A test robot presses a car's brake and clutch pedals with metal shoes. Each shoe needs a facing that grips the pedal and doesn't scratch it.

- The shoe's face is 42 mm wide and 100 mm high, convex from top to bottom with a radius of 400 mm.
- A bar on the shoe's top covers the facing's upper edge, and reaches 4 mm in front of the shoe's face there.
- The facing may not stand out past the shoe's ends.
- Load: 400 N against the pedal, repeated all day, with some sliding.
- Pedals may carry traces of oil.
- Sixty a year, replaceable.

Grip without scratches calls for rubber, and oil on the pedal points to NBR. At sixty a year a mould isn't worth its cost. A plain rectangle cut from 4 mm sheet bends easily onto a 400 mm radius and is glued there.

The thickness matches the bar's reach, so the upper edge is fully covered and the pedal can't start to peel it. The width is the shoe's 42 mm.

The length allows for the bend. The outer face lies on a radius of 404 mm and fans out slightly, so the inner face stops 0.6 mm short of the shoe at each end. The outer face then ends 49.9 mm from the middle, just inside the shoe's 50 mm.

The model, in CadQuery:

```python
"""Pedal pad. The origin lies on a pivot of the head that carries the shoe; Y points up, and -X toward the pedal. The middle of the shoe's face is at (-44, -39, -52)."""

import math
import cadquery as cq

HEAD_NOSE = -40
HEAD_TOP = 11
PAD_W = 42
PAD_H = 100
PAD_T = 4
PAD_R = 400
PAD_IN = 31
PAD_SHORT = 0.6


def polar(length, angle, start=(0, 0)):
    return (start[0] + length * math.cos(math.radians(angle)), start[1] + length * math.sin(math.radians(angle)))


def pad_arc(radius, short=0):
    """Three points, from the top down, of an arc about the centre of the pad's curve."""
    centre, half = (HEAD_NOSE - 4 + PAD_R, HEAD_TOP - PAD_H / 2), math.degrees(math.asin((PAD_H / 2 - short) / PAD_R))
    return tuple(polar(radius, 180 + k * half, centre) for k in (-1, 0, 1))


back = pad_arc(PAD_R + PAD_T, PAD_SHORT)
front = pad_arc(PAD_R, PAD_SHORT)

result = (
    cq.Workplane("XY", origin=(0, 0, -PAD_IN))
    .moveTo(*back[0])
    .threePointArc(back[1], back[2])
    .lineTo(*front[2])
    .threePointArc(front[1], front[0])
    .close()
    .extrude(-PAD_W)
)
```
